Behind the encoder of a fan-cooled servo motor, the housing's bore needs a removable cover that keeps dust and spray out. The housing's end face is about 89 mm square; centred on the shaft axis it has a 76.3 mm recess, 1.15 mm deep, holding an O-ring of 1.5 mm cord, and four M4 threads at 17.5 and 39.5 mm from the centre planes, repeated every quarter turn. Four air ducts open in its corners, no nearer than 25 mm to either centre plane and 42 mm to the axis, and must stay free; the fan begins 7 mm behind the face, and 2,000 covers are needed a year.

A square plate would shut the air ducts, and a disc small enough to miss them would not reach round the screws, which sit 43 mm off the axis. The outline is therefore a cross with arms 47 mm wide and 88 mm long, joined by an 82 mm disc that covers the O-ring's recess. The arms end 23.5 mm from the centre planes and the disc at 41 mm, so all four ducts stay open.

It is flat, so it is laser cut from 5052 sheet, and a changed outline would cost no tool. At 2.5 mm thick, with pan-head screws 3.1 mm high, it stays 1.4 mm short of the fan.

The underside is plain: the recess in the housing sets the O-ring's squeeze at 0.35 mm, or 23%. Holes are 4.5 mm for M4. The inner corners are rounded to 2 mm.

CAD program (OpenSCAD, mm):

```openscad
// Encoder lid. A cross that closes the bore and leaves the four ducts open

$fn = 96;

TUBE_D = 81;
PORT = [17.5, 39.5];
PLATE_T = 2.5;
PLATE_W = 88;
PLATE_ARM = 47;
CLEAR_M4 = 4.5;

eps = 0.01;

module around(point, count, start = 0) {
    for (k = [0 : count - 1])
        rotate(start + 360 * k / count)
            translate(point)
                children();
}

module rectangle_rounded(width, height, radius) {
    offset(r = radius)
        square([width - 2 * radius, height - 2 * radius], center = true);
}

module cross() {
    // Fillets where the round middle meets the arms
    offset(r = -2)
        offset(delta = 2)
            union() {
                rectangle_rounded(PLATE_W, PLATE_ARM, 3);
                rectangle_rounded(PLATE_ARM, PLATE_W, 3);
                circle(r = TUBE_D / 2 + 0.5, $fn = 192);
            }
}

module lid() {
    difference() {
        linear_extrude(height = PLATE_T)
            cross();
        around(PORT, 4)
            translate([0, 0, -eps])
                cylinder(h = PLATE_T + 2 * eps, d = CLEAR_M4);
    }
}

lid();
```
